This part carries the upright column of a two-armed robot on the four posts of its wheeled base. One per robot, 150 a year, indoors.

Datum: the base's centre, x to the side, y to the rear.

- Posts with M10 threads in their upper ends: (±122, −35) and (±122, 70).
- Column, standing on top: x ±40, y from −60 to 0. M8 threads in its end at (±30, −50) and (±10, −10).
- A deck lies on top and is held by M6 screws from above at (±60, −62) and (±90, 95).
- A cable harness rises at (0, 50), in a grommet for a 50 mm hole.
- Loads from the column: 400 N down and 93 N m tilting it forward.
- The base's cover is lifted past the front edge. Its inner wall is an arc of 411 mm radius about (0, 325), and the part must stay inside it.

The forward tilt sets the thickness. Over the 105 mm between the post rows, 93 N m adds about 890 N to the front pair, which also takes most of the weight: roughly 630 N a post. From post to column edge is 82 mm. If only the front 70 mm of a 12 mm plate bends, the stress is 630 × 82 / (70 × 12² / 6) = 31 MPa, which is low for S235 and keeps the column stiff.

It is flat, so I have it laser-cut, finished in a drill jig and powder coated. The outline is 284 × 188 mm with 30 mm corners. Its front is trimmed to an arc of 406 mm, which leaves the cover 5 mm to pass.

The post holes are 11 mm. The column's M8 screws come from below, in countersinks. The deck's M6 threads are tapped straight into the plate, whose 12 mm is deep enough to need no nuts. The harness has its 50 mm hole behind the column.

CAD program (CadQuery, mm):

```python
"""Foot plate."""

import cadquery as cq

CLEAR = {2: 2.4, 2.5: 2.9, 3: 3.4, 4: 4.5, 5: 5.5, 6: 6.6, 8: 9, 10: 11}  # clearance holes
SUNK = 2.24  # ISO 10642 head over thread
DRUM_WALL = 4
DECK_BOLTS = ((60, -62), (90, 95))
SLOT_CENTRE = 325
SLOT_BACK = 415
POSTS = ((122, -35), (-122, -35), (122, 70), (-122, 70))
HARNESS_Y = 50
HARNESS_HOLE = 50
FOOT_PLATE = (284, 188, 12)
FOOT_PLATE_Y = 12
SPINE_PORTS = ((30, -50), (-30, -50), (10, -10), (-10, -10))


def both_sides(points):
    return [(side * x, *rest) for x, *rest in points for side in (1, -1)]


def sink_from_below(plate, d, spots):
    """Cuts countersunk holes into the plate."""
    return (
        plate.faces("<Z")
        .workplane(origin=(0, 0, 0))
        .pushPoints([(x, -y) for x, y in spots])  # seen from below, y runs the other way
        .cskHole(CLEAR[d], SUNK * d, 90)
    )


drum = (
    cq.Workplane("XY")
    .center(0, SLOT_CENTRE)
    .circle(SLOT_BACK - DRUM_WALL - 5)
    .extrude(FOOT_PLATE[2])
)

plate = (
    cq.Workplane("XY")
    .center(0, FOOT_PLATE_Y)
    .box(*FOOT_PLATE, centered=(True, True, False))
    .edges("|Z")
    .fillet(30)
    .intersect(drum)  # the drum lifts past it
    .faces(">Z")
    .workplane(origin=(0, 0, 0))
    .pushPoints(POSTS)
    .hole(CLEAR[10])
    .pushPoints(both_sides(DECK_BOLTS))
    .hole(6)
    .pushPoints([(0, HARNESS_Y)])
    .hole(HARNESS_HOLE)
)

result = sink_from_below(plate, 8, SPINE_PORTS)
```
